- Holds a gear motor, 36 mm across and 415 g, by its face inside a dry sealed box. 40,000 a year.
- Datum: centre of the motor's face; X along the shaft, Z up.
- Motor: 22 mm pilot, 2 mm high; four M3 holes on a 28 mm circle at 45 degrees. Its body reaches 94 mm back.
- Box: two posts with their tops at Z -28.2, at X -15 and Y ±23.5, for 3.5 mm screws.
- The box wall is 4.4 mm ahead of the motor's face; M3 screw heads, 2.4 mm high, must fit there too.
- A bush in that wall centres the shaft. The mount mustn't fight it.
- Torque 1.06 N m at most.

The gap ahead of the motor sets the thickness: 1.5 mm of sheet and a 2.4 mm screw head make 3.9 mm of the 4.4 mm available. The box stays dry, so galvanised steel is enough, and a progressive die suits a flat blank with one fold.

The upright is 42 mm wide. Its foot folds back under the motor and widens to 58 mm to reach both posts. Torque puts 1.06 / 0.047 = 23 N on each screw. The motor's weight, acting about 47 mm behind its face, bends the fold at 12 MPa. The thin upright can still flex a little, so the wall's bush decides where the shaft runs.

Round holes for the M3 screws would leave only 1.2 mm of steel beside the pilot hole, less than the sheet's thickness. I open them into it as slots 3.4 mm wide.

The model, in FreeCAD:

```python
"""Motor bracket. It takes the motor's torque and weight, and gives enough to let the box's bush centre the shaft. About the motor's face: X along its shaft, Z up."""

import math
import FreeCAD as App
import Part
from FreeCAD import Vector

SIDES = (1, -1)  # right, left
CLEAR = {2.9: 3.3, 3.5: 3.9, 4.2: 4.6}
FIN_BEND = 1.2  # the product's front axle, and with it the motor's, is raised by so much
FRONT_AXLE = (180, 77 + FIN_BEND)
MODULE = 2
RING_TEETH = 62
PINION_TEETH = 12
PINION_ORBIT = MODULE * (RING_TEETH - PINION_TEETH) / 2
MOTOR_ANGLE = 180  # where the pinion lies in the ring gear
MOTOR_AXLE = (FRONT_AXLE[0] + PINION_ORBIT * math.cos(math.radians(MOTOR_ANGLE)), FRONT_AXLE[1] + PINION_ORBIT * math.sin(math.radians(MOTOR_ANGLE)))
MOTOR_FACE = 107
MOTOR_PCD = 28
STEEL, BRACKET_Z, BRACKET_SCREW = 1.5, 50, (92, 23.5)

BRACKET_WIDE, BRACKET_TOP, BRACKET_FOOT = 42, 20, (-21, -6, 29)  # foot: inner end, shoulder, half width
MOTOR_PILOT = 22
MOTOR_SLOT = (9, MOTOR_PCD / 2 + 1.7, 1.7, 1.6)  # inner end, outer end, half width, corner radius; a screw lies too near the pilot for a hole of its own

X_AXIS = Vector(1, 0, 0)

low = BRACKET_Z - MOTOR_AXLE[1]
end, shoulder, half = BRACKET_FOOT

# the bent plate, drawn at its -Y side
y = -BRACKET_WIDE / 2
bend = Vector(-STEEL, y, low + 2 * STEEL)  # centre of both bend radii
diagonal = Vector(1, 0, -1).normalize()
outer = [bend + X_AXIS * (2 * STEEL), bend + diagonal * (2 * STEEL), Vector(-STEEL, y, low)]
inner = [Vector(-STEEL, y, low + STEEL), bend + diagonal * STEEL, bend + X_AXIS * STEEL]
top_back, top_front = Vector(0, y, BRACKET_TOP), Vector(STEEL, y, BRACKET_TOP)
foot_low, foot_high = Vector(shoulder, y, low), Vector(shoulder, y, low + STEEL)
profile = Part.Wire([
    Part.LineSegment(top_back, top_front).toShape(),
    Part.LineSegment(top_front, outer[0]).toShape(),
    Part.Arc(*outer).toShape(),
    Part.LineSegment(outer[2], foot_low).toShape(),
    Part.LineSegment(foot_low, foot_high).toShape(),
    Part.LineSegment(foot_high, inner[0]).toShape(),
    Part.Arc(*inner).toShape(),
    Part.LineSegment(inner[2], top_back).toShape(),
])
plate = Part.Face(profile).extrude(Vector(0, BRACKET_WIDE, 0))

foot = Part.makeBox(shoulder - end, 2 * half, STEEL, Vector(end, -half, low))
foot = foot.makeFillet(2, [e for e in foot.Edges if abs(e.CenterOfMass.z - low - STEEL / 2) < 0.01])
bracket = plate.fuse(foot).removeSplitter()

# the pilot's seam is turned into a slot
pilot = Part.makeCylinder(MOTOR_PILOT / 2 + 0.1, STEEL, Vector(0, 0, 0), X_AXIS).rotated(Vector(0, 0, 0), X_AXIS, 45)
slot_in, slot_out, slot_half, slot_radius = MOTOR_SLOT
slot = Part.makeBox(STEEL, slot_out - slot_in, 2 * slot_half, Vector(0, slot_in, -slot_half))
slot = slot.makeFillet(slot_radius, [e for e in slot.Edges if abs(e.CenterOfMass.x - STEEL / 2) < 0.01 and e.CenterOfMass.y > slot_out - 0.01])
bracket = bracket.cut(pilot)
for k in range(4):
    bracket = bracket.cut(slot.rotated(Vector(0, 0, 0), X_AXIS, 45 + 90 * k))

for side in SIDES:
    bracket = bracket.cut(Part.makeCylinder(CLEAR[3.5] / 2, 6, Vector(BRACKET_SCREW[0] - MOTOR_FACE, side * BRACKET_SCREW[1], low - 3)))

result = bracket
Part.show(result)
```
